A round bolt locks the truck's lead screw until the interlock knob is turned. This part guides the bolt's end beside the screw and takes the force when somebody cranks against the lock: 20 N m on the screw.

Distances are from the screw's axis and, rearward, from the inner face of the beam that carries everything. The screw is 32 mm across, and the beam's hole for it 36 mm. The bolt is 10 mm across and lies level, 12.4 mm behind the face, pointing at the axis from the right. It enters the screw by 8.5 mm and withdraws by 12.5 mm. The plate that carries it begins 45 mm to the right.

Keep clear of a screw head, 10 mm across, 17 mm right of the axis and 24 mm above it, and of a nut 10 mm square, 29 mm right and 52 mm below. A sliding finger passes 37 mm behind the face. Indoors; 300 a year.

At the middle of the bolt's bite, 11.75 mm from the screw's axis, 20 N m become 1.7 kN across the bolt. The guide therefore stands only 2.5 mm from the screw, which keeps the bolt's overhang short.

It is 15 mm thick. Withdrawn by 12.5 mm, the bolt still has 13.5 mm in the bore and finds the screw again. The load acts 14.25 mm from the bore's middle, so the edge pressure is about 1,700 / 150 + 6 × 24,200 / 2,250 = 76 MPa, which S235 bears.

The blank is laser cut from plate and the bore drilled to 10.2 mm, a sliding fit. The guide is welded to the beam along its right side and its two ends. Beside the screw only 0.5 mm of beam is left before the hole, and a 3 mm bead there would reach the screw. The guide is coated with the beam, its bore plugged: a powder coat of 0.08 mm on the wall would take 0.16 mm of the bolt's 0.2 mm of play. Its foot is 45 mm high, reaching 13 mm above the axis, to stay 6 mm under the screw head, and 32 mm below, where there is room. The rear edge is 25 mm behind the beam's face, 12 mm short of the finger.

CAD program (build123d, mm):

```python
"""Bolt guide.

x runs rearward from the beam's outer face, so its inner face is x = 4. y is the height above the floor, with the screw's axis at 636.
z runs to the right from the guide's face beside the screw, 18.5 from the screw's axis.
"""

from build123d import *

BEAM_T = 4
LEAD_Z = 636
LOCK_PLATE_T = 4
BOLT_D = 10
BOLT_LEVER_T = 10
BOLT_GUIDE_T = 15
BOLT_LEVER_Y = BEAM_T + 0.2 + BOLT_LEVER_T
BOLT_Y = BOLT_LEVER_Y + 0.2 + LOCK_PLATE_T / 2


def outline(*corners):
    """A polygon; a corner (u, v, r) is rounded."""
    with BuildSketch() as s:
        Polygon(*[c[:2] for c in corners], align=None)
        for c in corners:
            if len(c) > 2:
                fillet(s.vertices().sort_by_distance((c[0], c[1], 0))[0], c[2])
    return s.sketch


def discs(d, *centres):
    with BuildSketch() as s:
        with Locations(*(centres or [(0, 0)])):
            Circle(d / 2)
    return s.sketch


SKETCH_PLANES = {"X": (Plane.YZ, Vector(1, 0, 0)), "Y": (Plane.XZ, Vector(0, 1, 0)), "Z": (Plane.XY, Vector(0, 0, 1))}


def pad(sketch, start, end, along="Z", mode=Mode.ADD):
    """Extrudes between two coordinates. The sketch's (u, v) are (y, z) along X, (x, z) along Y and (x, y) along Z."""
    plane, way = SKETCH_PLANES[along]
    extrude(Pos(way * start) * (plane * sketch), end - start, dir=way, mode=mode)


def pocket(sketch, start, end, along="Z"):
    pad(sketch, start, end, along, Mode.SUBTRACT)


def drill(d, centres, start, end, along="Z"):
    pocket(discs(d, *centres), start, end, along)


with BuildPart() as p:
    pad(outline((BEAM_T, LEAD_Z - 32), (BOLT_Y + 13, LEAD_Z - 11, 8), (BOLT_Y + 13, LEAD_Z + 13, 8), (BEAM_T, LEAD_Z + 13)), 0, BOLT_GUIDE_T)
    drill(BOLT_D + 0.2, [(BOLT_Y, LEAD_Z)], 0, BOLT_GUIDE_T)

result = p.part
```
